Behind the roller brush of a sweeper, dust and air must not escape under the hood. Design the seal that closes this gap along the rear wall.

Heights are from the floor, with the head working. The wall is 406 mm wide and ends at 20 mm. It has three M4 threads at 30 mm: one in the middle and one 160 mm to each side. A steel clamp bar, 400 x 16 mm, is centred on them and presses the seal to the wall.

The seal should nearly touch the floor and give way over grit and joints in the paving. As the bristles wear, the head sinks; the seal must then be reset upward by up to 8 mm without cutting it. Floors may be wet, from 0 to 40 °C. One per machine, 300 a year.

A plain rubber strip bends over grit and springs back. EPDM stays supple in the cold and stands water. It is stamped from 3 mm sheet with a steel-rule die, outline and slots in one stroke.

The strip is 406 mm long, the wall's full width, and 37 mm high. It hangs 1 mm above the floor, so it does not drag on a flat surface. Its top is level with the clamp bar's. About 19 mm hangs free under the wall and can bend.

For resetting, the three holes are upright slots, 4.5 mm wide and 12.5 mm long. A new strip is fitted with the screws at their upper ends. Loosened, it can then slide up 8 mm.

CAD program (build123d, mm):

```python
"""Rear flap, drawn lying flat: x runs along the wall, y is the height over the floor, and z is the thickness."""

import math
from build123d import *

CUT = Mode.SUBTRACT
CLEAR = {3: 3.4, 4: 4.5, 5: 5.5, 6: 6.6, 8: 9}  # clearance holes


def course(points, r=0, closed=False):
    """Lines and arcs through corners (u, v) or (u, v, radius); r rounds those that give none."""
    corners, ends, count = [Vector(p[0], p[1]) for p in points], [], len(points)
    for k, corner in enumerate(corners):
        radius = (points[k][2] if len(points[k]) > 2 else r) * (closed or 0 < k < count - 1)
        if not radius:
            ends.append([corner])
            continue
        back, on = (corners[k - 1] - corner).normalized(), (corners[(k + 1) % count] - corner).normalized()
        half = math.radians(back.get_angle(on)) / 2
        run = radius / math.tan(half)
        ends.append([corner + back * run, corner + (back + on).normalized() * (radius / math.sin(half) - radius), corner + on * run])
    edges = []
    for k, here in enumerate(ends):
        if len(here) == 3:
            edges.append(Edge.make_three_point_arc(*here))
        if (closed or k < count - 1) and (ends[(k + 1) % count][0] - here[-1]).length > 1e-6:
            edges.append(Edge.make_line(here[-1], ends[(k + 1) % count][0]))
    return edges


def outline(points, r=0):
    """The face inside a closed course."""
    face = Face(Wire(course(points, r, closed=True)))
    return face if face.normal_at().Z > 0 else -face


def slot(u, v, length, width, angle=0):
    return Pos(u, v) * Rot(0, 0, angle) * panel(-length / 2, length / 2, -width / 2, width / 2, width / 2)


def panel(u0, u1, v0, v1, r=0):
    return outline([(u0, v0), (u1, v0), (u1, v1), (u0, v1)], r)


END_Y = 203
FLAP_T = 3
FLAP_SCREW_Y = (-160, 0, 160)
CLAMP_W = 16
FLAP_HEM = 10
FLAP_SCREW_Z, FLAP_GAP = {"rear": 30, "front": 38}, {"rear": 1, "front": 5, "side": 1}  # over the floor
FLAP_SETTING, FLAP_FINGER = 8, 32  # slots let the flaps go up as the roller wears; the front one is slit, and lets litter in
flap = "rear"

z = FLAP_SCREW_Z[flap]
with BuildPart() as strip:
    extrude(panel(-END_Y, END_Y, FLAP_GAP[flap], z + CLAMP_W / 2, 2), FLAP_T)
    extrude([slot(y, z - FLAP_SETTING / 2, CLEAR[4] + FLAP_SETTING, CLEAR[4], 90) for y in FLAP_SCREW_Y], FLAP_T, mode=CUT)
    if flap == "front":
        extrude([slot((k + 0.5) * FLAP_FINGER, 0, 2 * (z - FLAP_HEM), 1.5, 90) for k in range(-6, 6)], FLAP_T, mode=CUT)

result = strip.part
```
